Small drive pulley for a robot's rear wheel, 200 a year. It carries a GT2 belt, 2 mm pitch and 3 mm wide, and needs 20 teeth for the ratio.

All distances run outward from the gearmotor's face. The shaft is 3 mm across and 10 mm long, with a flat 1 mm from its axis that begins at 2 mm. A collar round its root is 4 mm across and 0.7 mm high. The belt lies from 0.5 to 3.5 mm. The wheel's pulley guides its inner edge; this one must guide the outer edge.

A side plate stands from 4 to 6.5 mm, with an opening 16.5 mm high round the shaft. The plate is fitted after the pulley, over its end, and a technician must be able to loosen the pulley from outside the plate. The motor stalls at 0.13 N m and reverses often.

The set screw has to sit outside the side plate, so the pulley is long: 10.5 mm, with teeth on the first 3.4 mm and a plain hub beyond. The M3 screw is 8.1 mm from the motor's face, 1.6 mm past the plate, and bears on the shaft's flat.

At 0.13 N m that flat, 1 mm off the axis, loads the screw hard each time the motor reverses. A printed thread would loosen, so the pulley is 6061 aluminium, turned, with the tooth grooves milled.

The hub is 14.5 mm across, against 12.2 mm over the teeth. Its shoulder is therefore the belt's outer flange, with no extra part, and it still passes the opening with 1 mm all round. A 5.4 mm countersink at the inner end clears the shaft's collar, so the pulley can start 0.3 mm from the motor.

The model, in build123d:

```python
"""Motor pulley. Its hub is the belt's outer flange. Origin: the face toward the gearmotor."""

from math import pi
from build123d import *

EDGE = 0.3  # chamfer on turned edges
BELT_PITCH = 2
PITCH_LINE = 0.254
TOOTH_H = 0.76
GROOVE_R = 0.6
MOTOR_TEETH = 20
N20_SHAFT_D = 3
PULLEY_TEETH_L = 3.4
PULLEY_HUB_D = 14.5
PULLEY_L = 10.5
PULLEY_SET_Z = 7.8
PULLEY_SINK_D = 5.4
ON_BASE = (Align.CENTER, Align.CENTER, Align.MIN)


def tip_radius(teeth):
    return teeth * BELT_PITCH / (2 * pi) - PITCH_LINE


def pulley_teeth(teeth):
    with BuildSketch(mode=Mode.PRIVATE) as face:
        Circle(tip_radius(teeth))
        with PolarLocations(tip_radius(teeth) - TOOTH_H + GROOVE_R, teeth):
            Circle(GROOVE_R, mode=Mode.SUBTRACT)
    return face.sketch


FLIP = Rot(180, 0, 0)

with BuildPart() as pulley:
    extrude(pulley_teeth(MOTOR_TEETH), PULLEY_TEETH_L, dir=(0, 0, 1))
    with Locations((0, 0, PULLEY_TEETH_L)):
        Cylinder(PULLEY_HUB_D / 2, PULLEY_L - PULLEY_TEETH_L, align=ON_BASE)
    chamfer(pulley.edges().sort_by(Axis.Z)[-1], EDGE)
    with Locations(FLIP):  # for the N20's 3 mm shaft; the countersink clears its collar
        CounterSinkHole(N20_SHAFT_D / 2, PULLEY_SINK_D / 2, PULLEY_L, 90)
    with Locations(Location((PULLEY_HUB_D / 2, 0, PULLEY_SET_Z), (0, 90, 0))):  # M3 set screw, on the shaft's flat
        Hole(1.5, PULLEY_HUB_D / 2)

result = pulley.part
```
